A shaker table of 26 kg, flasks included, runs on a circle of 12.7 mm radius at up to 400 rpm. Its pull has to be cancelled by a weight on the driven crank shaft, opposite the crank pin.

The shaft is 24.98 mm in diameter at the seat. An 8 mm wide key stands on the crank pin's side, its top 15.5 mm from the axis. The seat is 24 mm long, between the belt pulley's flat top face and a shoulder on the shaft, and the weight must fill it without play.

Measured from the shaft's axis, a fixed steel curb begins at 144 mm. A cover lies just under 4 mm above the seat's upper end. The weight turns below the table, so a rocking couple will remain; we accept that. The drive space is dry and can warm up to 50 °C. Please plan for 400 a year.

The table asks for 26 × 12.7 = 330 kg·mm on the opposite side. With the thickness set at 24 mm by the seat, a half disc of steel needs a radius of 138 mm: ⅔ × 138³ × 24 × 7.85×10⁻⁶ = 330 kg·mm. That leaves 6 mm to the curb.

A hub of 32 mm radius closes the metal round the bore. Its far half works against the balance by 4 kg·mm, so 326 remain, about 1% short. At 400 rpm the weight pulls with 0.326 × 41.9² = 572 N against the table's 580 N.

The blank is laser-cut from S235 plate. Both faces are ground, because the weight has to fill the seat between pulley and shoulder squarely. The bore is reamed to 25 mm. The keyway reaches 15.8 mm from the axis, 0.3 mm over the key, and leaves 16 mm of hub outside it. All four corners on the straight edge are rounded to 8 mm. Powder coat protects the steel, with the fits masked.

The part in FreeCAD (millimetres):

```python
"""Counterweight."""

import FreeCAD as App
import Part
from FreeCAD import Vector

WEIGHT_T = 24
HUB_D = 25
KEY_W = 8
KEY_TOP = 15.8
WEIGHT_R, WEIGHT_HUB = 138, 32  # cancels 26 kg on the throw


def slab(x, y, z):
    """A box between two values on each axis."""
    size = [abs(b - a) for a, b in (x, y, z)]
    return Part.makeBox(*size, Vector(min(x), min(y), min(z)))


def about(middle, size):
    return middle - size / 2, middle + size / 2


origin = Vector(0, 0, 0)
axis = Vector(0, 0, 1)

# Half disc on the -x side, with the hub's seam turned inside it
half_disc = Part.makeCylinder(WEIGHT_R, WEIGHT_T, origin, axis, 180).rotated(origin, axis, 90)
hub = Part.makeCylinder(WEIGHT_HUB, WEIGHT_T).rotated(origin, axis, 180)
weight = half_disc.fuse(hub).removeSplitter()

# Upright edges where the flat meets the rim and the hub
corners = [
    e for e in weight.Edges
    if abs(e.CenterOfMass.x) < 0.1 and abs(e.CenterOfMass.z - WEIGHT_T / 2) < 0.1
]
weight = weight.makeFillet(8, corners)

weight = weight.cut(Part.makeCylinder(HUB_D / 2, WEIGHT_T))
weight = weight.cut(slab((0, KEY_TOP), about(0, KEY_W), (0, WEIGHT_T)))

result = weight.removeSplitter()
Part.show(result)
```
